The emergency stop button at a robot's front corner needs a flat seat, because the yellow ABS cover there is 3 mm thick, curves with an 80 mm radius and leans back 2.5 degrees. The radius is that of the cover's lower rim, 46 mm above the floor, which lies 342 mm ahead of the drive wheels' axle and 242 mm out from the centre plane. The cover has a 50 mm round hole, with its axis straight ahead, 176 mm from the robot's centre plane and 122 mm above the floor. The button is a 22 mm operator for a standard 22.3 mm hole; its 31 mm mushroom stands 25 mm above its seat and latches within 5 mm. A contact block, 30 mm square, goes on from behind. Below, 26 to 45 mm above the floor, a rubber bumper runs round the corner and reaches 351.5 mm ahead of the axle. The button has to be easy to strike, yet protected from passing racks, and may be hit with 200 N. 400 a year; only a small, simple mould is affordable.

A cup with a flat floor turns the curved corner into a seat square to the push. The floor lies 323 mm ahead of the axle, about 14 mm behind the cover's surface. The mushroom then stands at least 8 mm proud of the rim, more than the 5 mm it needs to latch. The rim shields only the stem, and least on the outer side, where it is about 5 mm high. It is the bumper that keeps upright racks off the mushroom, which ends 323 + 25 = 348 mm ahead of the axle, 3.5 mm behind the bumper's nose. Round the corner this lead shrinks to under 1 mm, and a rack that presses the bumper in, or overhangs it, can still hit the button. Against such racks it isn't protected as asked, and no depth of cup cures that: where a flat palm can latch the mushroom, a flat rack can too. The robot's routes must keep this corner clear of racks, above all of those that overhang the bumper.

Injection-moulded ABS matches the cover and bonds to it. The walls are 2.5 mm, the floor 3, with 0.7 degrees of draft. The mouth is 45 mm wide, so 7 mm stays free round the mushroom. The tool parts along the back of the rim and needs no slide.

A collar fills the cover's hole, and its front follows the cover's surface. Its draft leaves 0.15 mm for glue on the outer side and up to 0.34 mm on the inner, so the glue must be one that fills gaps. Behind the wall a 58 mm flange is glued on, with a gap of 0.1 mm. A blow pulls on that joint: 200 N over π/4 x (58² - 50²) = 680 mm² is 0.3 MPa, low for bonded ABS.

The part in OpenSCAD (millimetres):

```openscad
// Stop cup. The origin is on the floor, under the middle of the axle; the front is -y.

$fn = 96;

BODY_W = 484; // at the covers' lower rim
BODY_L = 684;
BODY_R = 80;
RIM_Z = 46;
SHELF_Z = 173;
WALL = 3;
DRAFT = 2.5; // to leave the forming tool
STOP_X = 176;
STOP_Z = 122;
STOP_CUP_D = 50;
STOP_CUP_DEPTH = 28;
STOP_FLOOR = -323;
MOULD_DRAFT = 0.012; // 0.7 degrees
CUP_WALL = 2.5;
PANEL_HOLE = 22.3; // IEC 60947-5-1 mounting hole
GLUE_GAP = 0.1;
eps = 0.01;

// How far the covers' wall has leaned in at that height.
function lean(z) = (z - RIM_Z) * tan(DRAFT);

// The body's outside below the shelf, or the room that lies so far inside it. It runs on below the rim.
module skin(inset = 0) {
    foot = RIM_Z - 26;
    hull()
        for (x = [-1, 1], y = [-1, 1])
            translate([x * (BODY_W / 2 - BODY_R), y * (BODY_L / 2 - BODY_R), foot])
                cylinder(h = SHELF_Z - foot,
                         r1 = BODY_R - lean(foot) - inset,
                         r2 = BODY_R - lean(SHELF_Z) - inset,
                         $fn = 360);
}

// A round bar along the cup's axis, from the back of its floor outwards.
module drafted(at, d, length, widens = 1) {
    translate(at)
        rotate([90, 0, 0])
            translate([0, 0, -WALL])
                cylinder(h = length, r1 = d / 2, r2 = d / 2 + widens * length * MOULD_DRAFT);
}

// A cup that lies flush in a cover's wall, with a rim that is glued on from inside. at: the middle of its floor.
module cup(at, d, depth) {
    taper = 2 * depth * MOULD_DRAFT;
    bore = d - 2 * CUP_WALL;
    difference() {
        union() {
            // the cup's wall and floor, running on into the rim
            intersection() {
                drafted(at, d - taper, depth + WALL);
                skin(WALL + CUP_WALL / 2);
            }
            difference() {
                union() {
                    // collar
                    intersection() {
                        drafted(at, d - 2 * GLUE_GAP, depth + WALL, -1);
                        skin();
                    }
                    // rim
                    intersection() {
                        drafted(at, d + 8, depth + WALL, 0);
                        skin(WALL + GLUE_GAP);
                    }
                }
                skin(WALL + CUP_WALL);
            }
        }
        translate(at)
            rotate([90, 0, 0])
                rotate_extrude()
                    polygon([
                        [0, 0],
                        [(bore - taper - 3) / 2, 0],
                        [(bore - taper) / 2, 1.5],
                        [bore / 2, depth],
                        [0, depth]
                    ]);
    }
}

difference() {
    cup([STOP_X, STOP_FLOOR, STOP_Z], STOP_CUP_D, STOP_CUP_DEPTH);
    translate([STOP_X, STOP_FLOOR, STOP_Z])
        rotate([90, 0, 0])
            translate([0, 0, -WALL - eps])
                cylinder(h = WALL + 2 * eps, d = PANEL_HOLE);
}
```
